A robot's cabinet door has a flat inner pan of 2 mm aluminium, 426 wide and 804 high, folded back at top and foot with 800 mm between the folds. It is too soft along its hinge, and this piece must stiffen it there, from behind. The hinge's leaf lies on the pan's other face, held by four M5 screws 18 mm from the pan's hinge-side edge and 154, 314, 514 and 674 mm above its lower edge. Once the outer skin is on, nobody can reach behind the pan. The skin leaves 30 mm of depth near that edge and 42 further in. A 400 N pull at the handle, well above the lock, tries to bend the hinge side with up to 72 N m. One per robot, 200 a year.

Depth is what this edge lacks. The bare pan, 2 mm thick over a 79 mm strip, has a section modulus of 79 × 2²/6 = 53 mm³; 72 N m would mean well over 1,000 MPa.

A channel folded from the same 2 mm aluminium, 79 wide and 24 deep, has about 630 mm³, which brings it to 115 MPa without counting the pan. The channel stands 6 mm in from the pan's edge, where its 24 mm flanges stay inside the 30 mm that the skin leaves; at the edge itself there are only 21. Being the same alloy as the pan, it can be spot welded to it.

It is 786 long and so ends clear of the pan's folds. Four 6.4 mm holes, in line with the hinge's screws, take M5 self-clinching nuts, because the back is closed later. The screws thus pull on pan and channel together. It is laser cut and bent twice.

CAD program (OpenSCAD, mm):

```openscad
/*
Hinge stiffener, drawn where it stands in the robot: z points up and -y forward.

The pan's hinge-side edge is at x = -213, its lower edge at z = 324 and its back at y = 363.3.
*/

$fn = 96;
eps = 0.01;

COVER_TOP = 320;
HINGE_Z = 738;
DOOR_Z = COVER_TOP + 2;
PROFILE = 30;
FRAME_X = 195;
FRAME_REAR_Y = 338;
JAMB_Y = FRAME_REAR_Y + PROFILE / 2;
LINER_T = 0.8;
LEAF_SCREW_Z = [for (k = [-260, -100, 100, 260]) HINGE_Z + k];
DOOR_GAP = 7.5;
PAN_Y = JAMB_Y + LINER_T + DOOR_GAP;
PAN_T = 2;
PAN_Z = [DOOR_Z + 2, 1128];
PAN_SETBACK = 9;
STIFFENER_X = [128, 207];
STIFFENER_H = 24;
CLINCH_HOLE = 6.4;

LEAF_NUTS = [for (z = LEAF_SCREW_Z) [-FRAME_X, z]];
side = -1;

inner = side * STIFFENER_X[0];
outer = side * STIFFENER_X[1];
back = PAN_Y + PAN_T;
bend = 2 * PAN_T; // outside radius; the inside radius is PAN_T

// A filled U with its two lower corners rounded to r about the bend centres.
module trough(r, top) {
    left = outer + bend - r;
    right = inner - bend + r;
    hull() {
        for (x = [outer + bend, inner - bend])
            translate([x, back + bend]) circle(r);
        translate([left, back + bend]) square([right - left, top - back - bend]);
    }
}

module section() {
    difference() {
        trough(bend, back + STIFFENER_H);
        trough(bend - PAN_T, back + STIFFENER_H + eps);
    }
}

difference() {
    translate([0, 0, PAN_Z[0] + PAN_SETBACK])
        linear_extrude(PAN_Z[1] - PAN_Z[0] - 2 * PAN_SETBACK)
            section();
    for (nut = LEAF_NUTS)
        translate([nut[0], back - eps, nut[1]])
            rotate([-90, 0, 0])
                cylinder(d = CLINCH_HOLE, h = PAN_T + 2 * eps);
}
```
